We need the first driving gear of a small geared motor, 30,000 a year. It sits on a plain steel motor shaft, 2 mm s6 (2.014 to 2.020 mm), that ends 4.0 mm above the motor's face. The motor's bearing boss takes up the first 1.2 mm, and a fixed roof lies at 4.4 mm.

It drives a plastic wheel 9.45 mm away at 4.25:1. That wheel has 51 teeth of module 0.3, a 20° pressure angle and a profile shift of −0.45, and lies from 1.8 to 2.9 mm above the motor's face. Motor and gear are later fitted together through a 4.9 mm hole. Speed reaches 18,800 rpm, stall torque is 5 mN·m, and it reverses constantly. Light grease, indoors.

A ratio of 4.25 from 51 teeth gives 12 teeth. A shift of +0.45 matches the wheel, avoids undercut and thickens the tooth root. The tip circle is then 4.47 mm and passes the 4.9 mm hole.

Tooth load is small, 5/1.8 = 2.8 N. The grip on a plain shaft matters more, with only 0.56 mm of rim between bore and tooth root. Plastic would relax there, so I use brass C360, which also machines fast. The bore is 2 mm H7, 0.004 to 0.020 mm tight, with a 0.1 mm lead-in at the end that goes on first.

The piece is 2.5 mm long although the wheel is only 1.1 mm thick; the rest is grip. Flush with the shaft's end it covers 1.5 to 4.0 mm, clear of boss and roof. The blank is turned, drilled and reamed from rod in one holding, so bore and outside run true, and then hobbed.

The model, in CadQuery:

```python
"""Pinion. z = 0 is the end that goes on first, 1.5 mm above the motor's face."""

from math import acos, cos, hypot, pi, radians, sin, tan
import cadquery as cq

PRESSURE_ANGLE = 20
FINE_TEETH = (0.45, 1, 1.25)  # shift, addendum, dedendum; contact ratio 1.5
MESH = (0.3, 12, FINE_TEETH, 0.05)  # module, teeth, proportions, backlash
PINION_LENGTH, PINION_BORE, PINION_LEAD_IN = 2.5, 2, 0.1  # about 0.01 tight on the plain shaft, 2 H7/s6


def polar(radius, angle):
    return radius * cos(angle), radius * sin(angle)


def teeth(mesh):
    """Involute outline of a mesh's pinion, with fully rounded roots. A tooth points along +X."""
    module, count, (shift, addendum, dedendum), backlash = mesh
    pressure, step = radians(PRESSURE_ANGLE), 2 * pi / count
    pitch_r = module * count / 2
    base_r = pitch_r * cos(pressure)
    tip_r, root_r = pitch_r + module * (addendum + shift), pitch_r - module * (dedendum - shift)
    thickness = module * (pi / 2 + 2 * shift * tan(pressure)) - backlash / 2

    def roll(radius):
        return acos(min(base_r / radius, 1))

    def half_angle(radius):
        return thickness / (2 * pitch_r) + tan(pressure) - pressure - (tan(roll(radius)) - roll(radius))

    foot_r = root_r
    for _ in range(8):  # where the root's arc runs into the flank
        gap = step / 2 - half_angle(foot_r)
        lean = gap + roll(foot_r)
        foot_r = root_r / (cos(gap) - sin(gap) * (1 - sin(lean)) / cos(lean))
    arcs = 2
    low, high = tan(roll(foot_r)), tan(roll(tip_r))
    flank = [base_r * hypot(1, low + (high - low) * (k / (2 * arcs)) ** 0.75) for k in range(2 * arcs + 1)]

    points = []  # ends and middles of the arcs, in turn
    for k in range(count):
        middle = k * step
        rising, falling = ([polar(r, middle + side * half_angle(r)) for r in flank] for side in (-1, 1))
        points += [*rising, polar(tip_r, middle), *reversed(falling), polar(root_r, middle + step / 2)]

    gear = cq.Workplane("XY").moveTo(*points[0])
    for through, end in zip(points[1::2], points[2::2] + points[:1]):
        gear = gear.threePointArc(through, end)
    return gear.close()


def socket(diameter, mouth, floor, lead_in):
    """Cutter for a straight seat with a lead-in."""
    way = 1 if floor > mouth else -1
    r = diameter / 2
    return (
        cq.Workplane("XZ")
        .polyline([(0, mouth), (r + lead_in, mouth), (r, mouth + way * lead_in), (r, floor), (0, floor)])
        .close()
        .revolve(360, (0, 0, 0), (0, 1, 0))
    )


pinion = teeth(MESH).extrude(PINION_LENGTH).cut(socket(PINION_BORE, 0, PINION_LENGTH, PINION_LEAD_IN))

result = pinion
```
